- Job: one of two earthed plates that face an ion pump's anode. Ions strike it, and the metal they knock off must bind air gases.
- Datum: centre of the face toward the anode.
- Anode: 99.1 mm wide, 144 mm high, 8.5 mm in front, centred.
- Brackets: two folded channels touch the same face, 100 mm wide and 176.5 mm high over both. Tapped M3 holes lie on 80 x 159.5 mm; screw heads are 0.8 mm high.
- Surroundings: a pocket 182 mm high inside, its side wall 4 mm behind the datum face, its inside corners of 2.5 mm radius.
- The 0.8 kg element slides into the pocket and rests on the lower edges of its two plates. The brackets must stay clear of weld roots on the pocket's floor and roof.
- Ultra-high vacuum; up to 17 W while starting.
- 2,400 a year.

Titanium is the working material here: its fresh film binds nitrogen, oxygen and carbon oxides. Grade 2 sheet is pure enough and easy to get.

The plate is a flat blank, 100 x 180.5 mm. The width covers the anode's 99.1 mm. The height stands 2 mm proud of the brackets at top and bottom, so the element runs on the plate's edges and the brackets miss the weld roots. In the 182 mm pocket that leaves 1.5 mm of play for sliding in.

Thickness is 1.5 mm. The pocket's flat floor ends 4 - 2.5 = 1.5 mm behind the datum face, so a thicker plate would ride up on the bend. With the screw heads, 1.7 mm stays free to the wall.

Four 3.6 mm holes give the M3 screws some play, and the corners are rounded to 3 mm. Laser cutting is done under argon, since hot titanium takes up oxygen and turns brittle at the edge.

The part in OpenSCAD (millimetres):

```openscad
// Cathode.

$fn = 96;

M3_CLEAR = 3.6;
POCKET_H = 187;
POCKET_T = 2.5;
SHEET_T = 1.5;
ELEMENT_PLAY = 1.5;
ELEMENT_L = 100;
SEAM_ROOM = 2; // the element runs on its cathodes' edges, with the brackets clear of the pocket's weld roots
CATHODE_H = POCKET_H - 2 * POCKET_T - ELEMENT_PLAY;
ELEMENT_H = CATHODE_H - 2 * SEAM_ROOM;
BRACKET_HOLE_Z = 8.5;
CATHODE_PATTERN = [80, ELEMENT_H - 2 * BRACKET_HOLE_Z];

eps = 0.01;

module plate(width, length, t, r = 0) {
    linear_extrude(t)
        offset(r)
            square([width - 2 * r, length - 2 * r], center = true);
}

difference() {
    plate(ELEMENT_L, CATHODE_H, SHEET_T, 2 * SHEET_T);
    for (x = [-1, 1], y = [-1, 1])
        translate([x * CATHODE_PATTERN[0] / 2, y * CATHODE_PATTERN[1] / 2, -eps])
            cylinder(h = SHEET_T + 2 * eps, d = M3_CLEAR);
}
```
